- This is the lower half of the loop by which a pool robot is lifted. An upper half is joined to it along a plane that rises rearward at 45°.
- Datum: the line where that plane meets the robot's top. The top falls rearward at 16°.
- Thread-forming screws of 3.9 mm come up through the top 127 mm to each side, 6 and 16 mm behind the line, and stand 8.4 mm out of it.
- Upper half: follows this half's outline. Its edge has a rebate 1.6 mm in from the outside and 1.7 deep, the first measured along the seam and the second plumb. Its feet reach 12 mm ahead of the line.
- Keep clear above: a water jet and a cable outlet, which end 59 and 64 mm behind the line.
- Keep clear beside the feet: a deck 2.8 thick on the robot's top. Between the legs it reaches 115.5 mm to each side, and from 24 mm behind the line it runs on behind them.
- Load: 200 N straight up, on a whole hand's grip.
- Sun, chlorinated water, wet hands.
- 20,000 a year.

The bar begins 66 mm behind the line, so jet and cable pass in front of it. Its legs are 20 wide, the bar is 34, and the loop leaves 234 mm between the legs for a hand.

A solid handle would sink and warp. This half is a shell in ASA, which stands the sun, and welding closes it into a tube. Its walls are about 3 mm, but 2.5 at the heels, and 2.1 at the bar's front and rear, which stand plumb on the slanting seam. Taken as pinned at the legs, the bar sees 200 × 254 / 4 = 12.7 N m on about 2,100 mm³, or 6 MPa; the legs see about 8 MPa at their feet.

The slanting leg alone would meet the top only as far as 12 mm behind the line, ahead of the rear screws. Hollow heels carry the foot back to 22, over two screw bosses a side.

A lip 1.2 wide and 1.5 high, measured likewise, enters the other half's rebate and lines the two up. The seam's outer edges are broken by 0.4.

The part in CadQuery (millimetres):

```python
"""Handle bottom. X runs across from the robot's middle, y to the rear, z up; the brief's datum line lies at y = 78.7, z = 275.7."""

import math
import cadquery as cq

WALL = 3
THIN = 2.5
DRAFT = 1
PILOT = 3.1
BOSS_D = 8.8
WELD_LIP, WELD_STEP = 1.2, 1.5  # width and height of the lip in a welded seam
SEAM_BREAK = 0.4  # blunts the edges where the handle's slanting seam meets its walls
SEAT_AT, SEAT_SLOPE = (-50, 256), 15  # a point (y, z) of the robot's top ahead of its ridge, and the slope there
RIDGE_Y, DECK_SLOPE = 52, 16
RIDGE_Z = SEAT_AT[1] + (RIDGE_Y - SEAT_AT[0]) * math.tan(math.radians(SEAT_SLOPE))
HANDLE_ROOT, HANDLE_SLOPE, HANDLE_HALF, HANDLE_LEG = (79, 276), 45, 137, 20
HANDLE_LENGTH, HANDLE_BAR = 128, 34
HANDLE_SECTION = [(0, 0), (0.5, 6), (2, 11), (4.5, 14.5), (7.5, 16)]  # inset, height over the seam
HANDLE_SCREWS = [(side * (HANDLE_HALF - HANDLE_LEG / 2), y) for side in (1, -1) for y in (85, 95)]
HEEL_END = 101
UP = (0, 0, 1)


def tan(degrees):
    return math.tan(math.radians(degrees))


def cos(degrees):
    return math.cos(math.radians(degrees))


def sin(degrees):
    return math.sin(math.radians(degrees))


def contour(plane, *corners):
    """A closed wire through corners (x, y), or (x, y, radius) where they are rounded."""
    points = [cq.Vector(c[0], c[1]) for c in corners]
    path = cq.Workplane(plane)
    for k, c in enumerate(corners):
        p = points[k]
        a, b = (points[k - 1] - p).normalized(), (points[(k + 1) % len(points)] - p).normalized()
        r, half = c[2] if len(c) > 2 else 0, a.getAngle(b) / 2
        start = p + a * (r / math.tan(half))
        path = path.lineTo(start.x, start.y) if k else path.moveTo(start.x, start.y)
        if r:
            middle = p + (a + b).normalized() * (r / math.sin(half) - r)
            end = p + b * (r / math.tan(half))
            path = path.threePointArc((middle.x, middle.y), (end.x, end.y))
    return path.close().val()


def both_sides(*corners):
    """The corners of a right half, and their mirror images."""
    return [*corners, *((-c[0], *c[1:]) for c in corners[::-1] if c[0])]


def patch(x0, x1, y0, y1, z, r=0, inset=0):
    x0, x1, y0, y1 = x0 + inset, x1 - inset, y0 + inset, y1 - inset
    level = cq.Plane((0, 0, z), (1, 0, 0), UP)
    return contour(level, *((x, y, r and r - inset) for x, y in ((x0, y0), (x1, y0), (x1, y1), (x0, y1))))


def peg(d, base, tip, draft=DRAFT):
    """A boss or core pin, d across at its base, that narrows toward its tip."""
    way = cq.Vector(tip) - cq.Vector(base)
    return cq.Solid.makeCone(d / 2, d / 2 - way.Length * tan(draft), way.Length, cq.Vector(base), way)


def pilot(mouth, way, depth, d=PILOT):
    """The hole in which a screw forms its thread."""
    mouth, way = cq.Vector(mouth), cq.Vector(way)
    return peg(d + depth * tan(0.6), mouth - way * 0.01, mouth + way * depth, 0.6)


def pad(x0, x1, y0, y1, z0, z1, r=0, draft=DRAFT):
    """A rib, pad or pocket that narrows from z0 toward z1."""
    return cq.Solid.makeLoft([patch(x0, x1, y0, y1, z, r, abs(z - z0) * tan(draft)) for z in (z0, z1)], True)


def top_z(y):
    return RIDGE_Z - max((RIDGE_Y - y) * tan(SEAT_SLOPE), (y - RIDGE_Y) * tan(DECK_SLOPE))


def deck_level(height=0):
    return cq.Plane((0, RIDGE_Y, RIDGE_Z + height), (1, 0, 0), (0, sin(DECK_SLOPE), cos(DECK_SLOPE)))


def handle_level(height=0):
    return cq.Plane((0, HANDLE_ROOT[0], HANDLE_ROOT[1] + height), (1, 0, 0), (0, -sin(HANDLE_SLOPE), cos(HANDLE_SLOPE)))


def above(plane):
    """A block that fills the space over a plane."""
    return cq.Workplane(plane).rect(600, 600).extrude(300)


def handle_outline(height, inset):
    outer, inner, tip, under = HANDLE_HALF - inset, HANDLE_HALF - HANDLE_LEG + inset, HANDLE_LENGTH - inset, HANDLE_LENGTH - HANDLE_BAR + inset
    return contour(
        handle_level(height),
        *both_sides(
            (inner, under, 18 + inset),
            (inner, -45 + inset),
            (outer, -45 + inset),
            (outer, tip - 46 + 0.72 * inset, 34 - inset),
            (outer - 27 + 0.42 * inset, tip, 24 - inset),
        ),
    )


def handle_form(depth):
    """The lower half of the handle's loop, or the room depth inside it."""
    squash = 1 - 1.35 * depth / HANDLE_SECTION[-1][1]
    rows = [(inset + depth * (1 - inset / 12), 0.4 * depth * (not height) - height * squash) for inset, height in HANDLE_SECTION]
    if not depth:
        rows[0] = (0, -SEAM_BREAK)  # the seam's chamfer stands on it
    return cq.Workplane(obj=cq.Solid.makeLoft([handle_outline(height, inset) for inset, height in rows]))


def handle_heels(depth):
    """The heels on which the handle stands (depth 0), or the room that lies depth inside them."""
    x0, x1 = HANDLE_HALF - HANDLE_LEG + 0.9 + depth, HANDLE_HALF - 0.9 - depth
    heel = cq.Workplane(obj=pad(x0, x1, 60, HEEL_END - depth, 300, 260, 3.4 - depth)).cut(above(handle_level(depth - 1)))
    return heel.union(heel.mirror("YZ"))


room = handle_form(WALL).union(handle_heels(THIN)).intersect(above(deck_level(WALL)))

seam = cq.Solid.makeLoft([handle_outline(-SEAM_BREAK, 0), handle_outline(0, SEAM_BREAK)], True)
lip = cq.Solid.extrudeLinear(
    handle_outline(-0.5, WALL - WELD_LIP - 0.1),
    [handle_outline(-0.5, WALL - 0.1)],
    cq.Vector(UP) * (WELD_STEP + 0.5),
)  # locates the upper half

half = (
    handle_form(0)
    .union(cq.Workplane(obj=seam))
    .union(handle_heels(0))
    .union(cq.Workplane(obj=lip))
    .intersect(above(deck_level()))
    .cut(room)
)
for x, y in HANDLE_SCREWS:
    half = half.union(cq.Workplane(obj=peg(BOSS_D - 0.8, (x, y, top_z(y) + 1.5), (x, y, top_z(y) + 10.5))))
for x, y in HANDLE_SCREWS:
    half = half.cut(cq.Workplane(obj=pilot((x, y, top_z(y) - 2), UP, 11)))

result = half
```
